Please design the block that joins the lower universal joint of a platform leg to the base plate. Six go into each machine, 300 a year.

Datum: the block's axis, on the base's upper face. The 10 mm base offers four M6 threads at (±21.2, ±21.2) mm and two 5 mm dowels at (0, ±30) that stand 8 mm proud. It bulges to a 39 mm radius here, and nothing should overhang that.

The joint's fork sits on top. It is 48 mm across, with a spigot 15.96 mm in diameter and 3 mm long, and four M5 threads at (±6.5, ±14). The base is open below those four, 11 mm wide, for screws and key. The fork's pivot lies 34 mm above its seating face.

A leg pushes or pulls with up to 7,160 N, leaning as much as 30° from upright. The seat must return to the same place after removal. Dry, indoors.

Leaning 30°, the leg pulls up with 6,200 N and sideways with 3,580 N. With a seat 18 mm high the sideways force acts 52 mm above the base. The worst M6 then sees about 6,200/4 + 3,580 × 52/(2 × 58) ≈ 3.2 kN, well under the roughly 9 kN to which an 8.8 screw is tightened.

The seat is a 74 mm disc turned from C45 bar and blackened. The M6 heads sink 6.5 mm into its top, just outside the fork, so they can be reached with the joint in place. The M5 screws come from below through plain 5.5 mm holes, and a 16 mm bore centres the fork.

One dowel has a round hole. The other stands in a slot 9 mm deep with 0.03 mm of play across, which fixes the angle but forgives an error in the dowels' spacing.

The part in CadQuery (millimetres):

```python
"""Lower seat."""

import math
import cadquery as cq

LEAD_IN = 0.5  # chamfer on the disc's rims and the mouth of the fork's bore
CLEAR = {3: 3.4, 4: 4.5, 5: 5.5, 6: 6.6, 8: 9}  # clearance holes
COUNTERBORE = {5: (9.5, 5.5), 6: (11, 6.5)}  # diameter, depth
SEAT_D, SEAT_H = 74, 18
SEAT_PCD = 60  # four M6 and the two dowels
SEAT_DOWEL = 5
SEAT_DOWEL_DRILL = 4.8
SEAT_SLOT_DEPTH = 9
DOWEL_FLOAT, DOWEL_PLAY = 0.5, 0.03  # the second dowel of a pair stands in a slot: room toward the first and away from it, and play across
FORK_SPIGOT = 16
FORK_SCREWS = (13, 28)  # four M5


def grid(w, h, x=0, y=0):
    return [(x + i * w / 2, y + j * h / 2) for i, j in ((-1, -1), (1, -1), (1, 1), (-1, 1))]


def ring(pcd, count, start=0):
    return [(pcd / 2 * math.cos(a), pcd / 2 * math.sin(a)) for a in (math.radians(start + k * 360 / count) for k in range(count))]


SEAT_SCREWS = ring(SEAT_PCD, 4, 45)
SEAT_DOWELS = ring(SEAT_PCD, 2, 90)


def dowel_slot(at, d, depth):
    """Its flanks fit the dowel and clock the piece; it runs along y, toward the other dowel."""
    width = d + DOWEL_PLAY
    return cq.Workplane("XY").pushPoints([at]).slot2D(2 * DOWEL_FLOAT + width, width, 90).extrude(depth)


seat = (
    cq.Workplane("XY")
    .circle(SEAT_D / 2)
    .extrude(SEAT_H)
    .edges("%CIRCLE")
    .chamfer(LEAD_IN)
    .faces(">Z")
    .workplane(origin=(0, 0, SEAT_H))
    .hole(FORK_SPIGOT)
    .faces(">Z")
    .edges(cq.selectors.RadiusNthSelector(0))
    .chamfer(LEAD_IN)
)
seat = (
    seat.faces(">Z")
    .workplane(origin=(0, 0, SEAT_H))
    .pushPoints(SEAT_SCREWS)
    .cboreHole(CLEAR[6], *COUNTERBORE[6])
)
for at, d in zip(SEAT_DOWELS, (SEAT_DOWEL, SEAT_DOWEL_DRILL)):
    seat = seat.faces(">Z").workplane(origin=(0, 0, SEAT_H)).pushPoints([at]).hole(d)
seat = seat.cut(dowel_slot(SEAT_DOWELS[1], SEAT_DOWEL, SEAT_SLOT_DEPTH))
seat = (
    seat.faces(">Z")
    .workplane(origin=(0, 0, SEAT_H))
    .pushPoints(grid(*FORK_SCREWS))
    .hole(CLEAR[5])
)

result = seat
```
